- This piece holds a pressure gauge upright on an oil-filled barrel and carries the gauge's guard.
- Heights are from the barrel's axis. The barrel is S355, 92 mm across, over a 59 mm wide waist between two raised bands.
- Gauge: M14 x 1.5 stem, threaded from 49.5 to 61; 14 mm square from 61 to 74; case 60 mm across above that. It seals on the barrel below, so no oil reaches this piece.
- Guard: a cup with an M68 x 1 inside thread, lower edge at 65.5, inner shoulder at 72. It goes on after the gauge.
- Load: about 11 kN of steady pull from the tightened gauge, plus knocks on the guard.
- The gauge is tightened with an open 14 mm spanner.
- Rain and mud. 600 a year.

It has to be welded to S355, so it is S355 too, turned from bar and then milled. The foot is a saddle of 46 mm radius. A 56 mm body just fits the 59 mm waist. The 5 mm fillet weld all round runs onto the bands' slopes at the crown, and carries 11,000 / (π × 56 × 3.5) = 18 MPa.

The M14 thread is tapped right through, and 10 mm of it engages. Above it a well 22 mm across clears the square's 19.8 mm corners. Its floor lies 1.5 mm below the square, so the stem seats on its washer and not on the neck.

The gauge's case sits only 2 mm above the flange, too little for a spanner. A pocket 48 mm wide and 5.5 mm deep, open at the rear, makes that 7.5 mm; the cup closes it later. The 68 mm flange carries the cup's thread, and a cone below leads the body out to it.

CAD program (CadQuery, mm):

```python
"""Neck. Its origin lies on the barrel's axis. The flange is the guard's floor, so the gauge is tightened before the cup goes on."""

import cadquery as cq

CUP_THREAD = (68, 1)  # four turns engage
GAUGE_THREAD = (14, 1.5)  # M14 x 1.5, thread only: the gauge's flat seat is on the barrel below
WAIST_D = 92
PORT_SINK = 1
WASHER_T = 2
NECK_D, NECK_TOP = 56, 72
FLANGE_T, FLANGE_CONE = 6.5, 5.5
POCKET_W, POCKET_DEPTH = 48, 5.5  # a 14 mm spanner swings 60 degrees in it
WELL_D, WELL_CLEAR = 22, 1.5  # room round and under the gauge's square
CUP_D = 73
CUP_AT, POCKET_AT, PORT_FLOOR = NECK_TOP - FLANGE_T, NECK_TOP - POCKET_DEPTH, WAIST_D / 2 - PORT_SINK
STEM_L = 14
GAUGE_AT = PORT_FLOOR + WASHER_T
WELL_FLOOR = GAUGE_AT + STEM_L - WELL_CLEAR


def root(thread):
    """Diameter of the relief behind an outside thread, and of its chamfer."""
    return thread[0] - 1.4 * thread[1]


neck = (
    cq.Workplane("XZ")
    .polyline([(0, 0), (NECK_D / 2, 0), (NECK_D / 2, CUP_AT - FLANGE_CONE), (CUP_THREAD[0] / 2, CUP_AT),
               (CUP_THREAD[0] / 2, NECK_TOP), (0, NECK_TOP)])
    .close()
    .revolve(360, (0, 0, 0), (0, 1, 0))
    .faces(">Z").edges().chamfer((CUP_THREAD[0] - root(CUP_THREAD)) / 2)
)

saddle = cq.Workplane("YZ").circle(WAIST_D / 2).extrude(CUP_D / 2, both=True)

# spanner pocket, open to the rear and shut by the cup
pocket = (
    cq.Workplane("XY", origin=(0, 0, POCKET_AT))
    .center(0, CUP_D / 2)
    .slot2D(CUP_D + POCKET_W, POCKET_W, 90)
    .extrude(POCKET_DEPTH)
)

neck = (
    neck.cut(saddle)
    .cut(pocket)
    # the gauge's thread, tapped right through
    .copyWorkplane(cq.Workplane("XY", origin=(0, 0, POCKET_AT)))
    .pushPoints([(0, 0)])
    .cboreHole(GAUGE_THREAD[0], WELL_D, POCKET_AT - WELL_FLOOR)
)

result = neck
```
